A position sensor with small coils sits just below the windings of a motor. The motor's stray field, part steady and part pulsing at up to 450 Hz, would disturb its signal. This part stands between them. Heights count from its underside.

- Below: an aluminium spacer ring of 101.5 mm outside and 91 mm bore. The sensor's coils start 37.9 mm from the axis and end 0.5 mm under the datum.
- Above: the motor's winding begins at 3.6 mm.
- Outside: a housing bore of 102 mm, in which the part turns by a degree or so when the sensor is zeroed. A groove in this bore, 8 mm wide and 4.5 mm deep, takes the motor's six sleeved leads down past the part's rim. They already hang there when the part goes in from below.
- Inside: a rotor of 70 mm diameter at 270 rev/min.
- Three M2.5 screws come up from below on a 48 mm radius, 120° apart, and reach 2.5 mm above the datum. They must pull sensor, spacer and this part together, with no access from above.
- 400 a year.

A steady field passes straight through aluminium or copper, so the shield has to be magnetic. Mild steel S235 does that cheaply, zinc plated against rust.

It is a flat ring 2.5 mm thick, which leaves 1.1 mm to the winding above. Nobody can hold a nut up there, so the ring carries the threads itself: three tapped M2.5 holes on the 48 mm radius. The thickness gives between five and six turns of thread, enough for screws that only clamp, and the screw ends finish flush.

The outside is 101.5 mm, 0.25 mm a side within the housing, so the ring turns freely with the sensor. The 72 mm bore runs 1 mm clear of the rotor, and the ring still reaches inward past the sensor's coils.

Sharp edges on the rim could cut into the motor's leads as the ring slides past them and turns. Both outer edges are therefore rounded to 0.5 mm before plating.

A laser cuts the blank, a lathe rounds its rim, and the holes are drilled and tapped in a jig. At 400 a year no die is needed.

The model, in OpenSCAD:

```openscad
// Shield.

$fn = 96;

LOCK_D = 2.5;
LOCK_R = 48;
LOCK_COUNT = 3;
LOCK_AT = 90;
SPACER_D = 101.5;
SHIELD_BORE = 72;
SHIELD_T = 2.5;
RIM_ROUND = 0.5;  // the motor's leads slide past both outer edges

eps = 0.01;

function polar(radius, angle) = [radius * cos(angle), radius * sin(angle)];

function bolt_circle(radius, count, start = 0) =
    [for (k = [0 : count - 1]) polar(radius, start + 360 * k / count)];

LOCK_SCREWS = bolt_circle(LOCK_R, LOCK_COUNT, LOCK_AT);

// A plain ring with its outer edges rounded.
module flat_ring(d, bore, thickness, round) {
    rotate_extrude($fn = 240)
        hull() {
            translate([bore / 2, 0])
                square([(d - bore) / 2 - round, thickness]);
            for (y = [round, thickness - round])
                translate([d / 2 - round, y])
                    circle(round, $fn = 32);
        }
}

module shield() {
    difference() {
        flat_ring(SPACER_D, SHIELD_BORE, SHIELD_T, RIM_ROUND);
        for (centre = LOCK_SCREWS)
            translate([centre[0], centre[1], -eps])
                cylinder(d = LOCK_D, h = SHIELD_T + 2 * eps);
    }
}

shield();
```
